This is the pivot on which a folding propeller blade swings. There are twelve on each drone, so 3,600 a year.
- Blade: an eye 10 mm thick with a 12.1 mm hole. A 1 mm washer lies on each side.
- Hub below and cap above: each has a round seat, 12.0 mm across and 1.2 mm deep, for the pivot's ends.
- An M5 bolt through the middle clamps hub, pivot and cap.
- The blade must swing freely however tight the bolt is.
- Load: the blade pulls sideways with 2.8 kN at top speed. The bolt mustn't be bent by it.
- Outdoors, in spray mist. Low mass matters, since it spins.

Clamping and swinging have to be kept apart. Seats, washers and eye add up to 2.4 + 2 + 10 = 14.4 mm. The bush is 14.7 mm long, so the bolt clamps metal on metal and the blade keeps 0.3 mm of end room.

The outside is 11.97 mm, which slips into the 12.0 mm seats and runs in the blade's 12.1 mm hole. A 5.2 mm bore passes the bolt and leaves a thick wall. Each end carries 1.4 kN: 15 MPa in shear, but 97 MPa where it presses on a seat only 1.2 mm deep.

That pressure calls for a strong alloy, and the spin for a light one, so it is 7075-T6. A plain ring is turned from bar in one set-up and anodised.

The model, in build123d:

```python
"""Blade bush."""

from build123d import *

WASHER_T = 1
ROOT_T = 10
ROOT_PLAY = 0.3  # end room under the lower washer, so that the bolt never pinches the blade and it swings out freely
BUSH_SEAT = (12, 1.2)
PIVOT_HOLE = 5.2
BLADE_BUSH = (PIVOT_HOLE, BUSH_SEAT[0] - 0.03, ROOT_PLAY + ROOT_T + 2 * WASHER_T + 2 * BUSH_SEAT[1])
UP = (Align.CENTER, Align.CENTER, Align.MIN)


def rod(d, z0, z1, mode=Mode.ADD):
    with Locations((0, 0, min(z0, z1))):
        Cylinder(d / 2, abs(z1 - z0), align=UP, mode=mode)


def hole(d, z0, z1):
    rod(d, z0, z1, Mode.SUBTRACT)


def tube(d, wall, length):
    rod(d, 0, length)
    hole(d - 2 * wall, 0, length)


def make_ring(bore, d, t):
    with BuildPart() as ring:
        tube(d, (d - bore) / 2, t)
    return ring.part


result = make_ring(*BLADE_BUSH)
```
